Please design the pivot for the hinged steel lip at the front of our combat robot. There is one at each side, so two a year.

Measure from the outer face of the 12 mm plywood side wall, outward positive. The wall has an 8 mm seat, 9 mm deep, and a 4.2 mm hole through the rest. The lip's cheek is 1.2 mm thick, with its inner face at +11 mm and an 8 mm hole. It must swing freely about 10 degrees in all and must not come off sideways. An M4 screw with an 8 mm head goes in from outside, with its nut inside the wall.

A blow on one corner of the lip puts up to 320 N across the pivot, at the cheek. Dust and splinters get in. The crew changes the lip with hand tools.

The cheek's middle stands 11.6 mm off the wall, so the pivot is a short cantilever, and an M4 screw alone would bend. I make a steel sleeve that fills the seat and leaves the screw to clamp it.

The outside is 7.75 mm, which gives 0.25 mm of play in the cheek and in the seat. The bore is 4.2 mm for the screw. At the wall's face the stress is 320 x 11.6 / 41.8 mm³ = 89 MPa, well within C45.

From the seat's floor to the cheek's outer face is 9 + 11 + 1.2 = 21.2 mm. The body is 21.45 mm long, so the cheek keeps 0.25 mm of side play when the screw is tight. A 12 mm flange, 2 mm thick, holds the cheek on and carries the screw's head.

It is all round, so it is turned and drilled from bar. A 0.4 mm chamfer leads it into the plywood.

CAD program (OpenSCAD, mm):

```openscad
// Lip bush. Bolted into its seat in a side wall; the cheek swings on it, inside the flange.
//
// z points outward from the seat's floor, so the wall's outer face is at z = 9.

$fn = 96;

M4_CLOSE = 4.2;
LEAD_IN = 0.4;
PLY = 12;
SHELL_W = 320;  // inside
WEDGE_W = 356;
LIP_T = 1.2;
CHEEK_X = WEDGE_W / 2 + 5;
// the deep seat holds the bush square under a blow
LIP_EYE_D = 8;
LIP_BUSH_SEAT = 9;
LIP_FLANGE_D = 12;
LIP_FLANGE_T = 2;
LIP_PLAY = 0.25;
LIP_BUSH_D = LIP_EYE_D - LIP_PLAY;

LIP_BUSH_X = SHELL_W / 2 + PLY - LIP_BUSH_SEAT;
LIP_BUSH_L = CHEEK_X + LIP_T + LIP_PLAY - LIP_BUSH_X;  // to its flange
LIP_BUSH_PROFILE = [
    [LIP_BUSH_D / 2 - LEAD_IN, 0],
    [LIP_BUSH_D / 2, LEAD_IN],
    [LIP_BUSH_D / 2, LIP_BUSH_L],
    [LIP_FLANGE_D / 2, LIP_BUSH_L],
    [LIP_FLANGE_D / 2, LIP_BUSH_L + LIP_FLANGE_T]
];

module bush() {
    rotate_extrude()
        polygon(concat(
            [[M4_CLOSE / 2, 0]],
            LIP_BUSH_PROFILE,
            [[M4_CLOSE / 2, LIP_BUSH_L + LIP_FLANGE_T]]
        ));
}

bush();
```
